A toy robot's leg link hangs on its thigh at the knee and must stay at whatever angle a child sets; this piece joins the two. Taking the face where they meet as zero, the leg is 5.5 mm thick with a slot 3.89 mm wide that opens to 5.0 mm at its outer face, and the thigh has a 4.5 mm round hole 7.0 mm deep, counterbored to 5.4 mm over its last 1.2 mm. It goes in from the leg's side by hand with under 40 N, comes out again for rebuilding, and may get wet. Two go in each kit, which makes 200,000 a year.

The pin must be fixed in the leg and turn stiffly in the thigh. In the leg it is a hexagon 4.55 mm over corners. Its flats measure 3.94 mm, 0.05 mm tight in the slot, so the leg cannot turn on it.

In the thigh the shank is round but for two flats and also measures 4.55 mm, 0.05 mm larger than its hole. A slit 1.3 mm wide runs its full length, so the two prongs close slightly and rub. That friction holds the pose. The ends carry a 5.1 mm barb that opens in the counterbore. Its back slopes at 45°, so a firm pull takes it out.

A 5.6 mm collar covers the slot's 5.0 mm mouth, and a head 6.5 mm long gives fingers something to hold. ABS is springy enough for the prongs, and a mould parted along the axis forms slit and barb without slides.

The flats are there because the shank must first pass the leg's 3.89 mm slot. Fully round, it would be 4.55 mm thick, 0.66 mm too much; closing the prongs narrows it along the slot, but would leave it 4.36 mm wide across. So the two flats lie 3.8 mm apart over the shank's whole length, in line with the two hexagon flats that bear on the slot, and it passes with 0.09 mm to spare. The barb is only 2.8 mm wide that way and passes, and the prongs' round backs still rub in the thigh.

The part in CadQuery (millimetres):

```python
"""Knee pin."""

import cadquery as cq

NIP = 0.05
END_PLAY = 0.1
HOLE = 4.5
LINK_T = 5.5
HEX_D = HOLE + NIP
BARB_D = 5.1
BARB_L = 1.2
BARB_W = 2.8
SHANK_W = 3.8  # over the shank's flats, which pass the leg's 3.89 mm slot
SPLIT = (1.3, 7.5)
PIN_D = 5.6
KNEE_HEAD_L = 6.5
KNEE_BOSS_H = 1.5


def split_end(body, z0, shank, length, split=SPLIT):
    """The split, barbed end that snaps down through a link whose face lies END_PLAY beyond z0; the barb's 45 degree back lets it be pulled out."""
    barb, tip = z0 - (length - BARB_L + 2 * END_PLAY), z0 - (length + 2 * END_PLAY)
    crest = barb - (BARB_D - HOLE) / 2
    stem = (
        cq.Workplane("XY", origin=(0, 0, barb))
        .circle(shank / 2)
        .extrude(z0 - barb)
        .intersect(cq.Workplane("XY", origin=(0, 0, barb)).rect(2 * HOLE, SHANK_W).extrude(z0 - barb))
    )
    barbs = (
        cq.Workplane("XZ")
        .polyline([
            (0, barb),
            (HOLE / 2, barb),
            (BARB_D / 2, crest),
            (BARB_D / 2, crest - 0.1),
            (HOLE / 2 - 0.3, tip),
            (0, tip),
        ])
        .close()
        .revolve(360, (0, 0, 0), (0, 1, 0))
        .intersect(cq.Workplane("XY", origin=(0, 0, tip)).rect(2 * HOLE, BARB_W).extrude(barb - tip))
    )
    top, bottom = tip + split[1], tip - 1 - split[0] / 2
    gap = (
        cq.Workplane("XZ")
        .center(0, (top + bottom) / 2)
        .slot2D(top - bottom, split[0], 90)
        .extrude(HOLE, both=True)
    )
    return body.union(stem).union(barbs).cut(gap)


head = (
    cq.Workplane("XY", origin=(0, 0, LINK_T + KNEE_HEAD_L - 2.8))
    .circle((PIN_D + 0.2) / 2)
    .extrude(2.8)
    .faces(">Z")
    .edges()
    .fillet(0.5)
)

pin = (
    cq.Workplane("XY", origin=(0, 0, END_PLAY))
    .polygon(6, HEX_D)
    .extrude(LINK_T - END_PLAY)
    .union(cq.Workplane("XY", origin=(0, 0, LINK_T)).circle(PIN_D / 2).extrude(1.2))
    .union(cq.Workplane("XY", origin=(0, 0, LINK_T)).circle((HOLE + 0.3) / 2).extrude(KNEE_HEAD_L))
    .union(head)
)

result = split_end(pin, END_PLAY, HOLE + NIP, LINK_T + KNEE_BOSS_H)
```
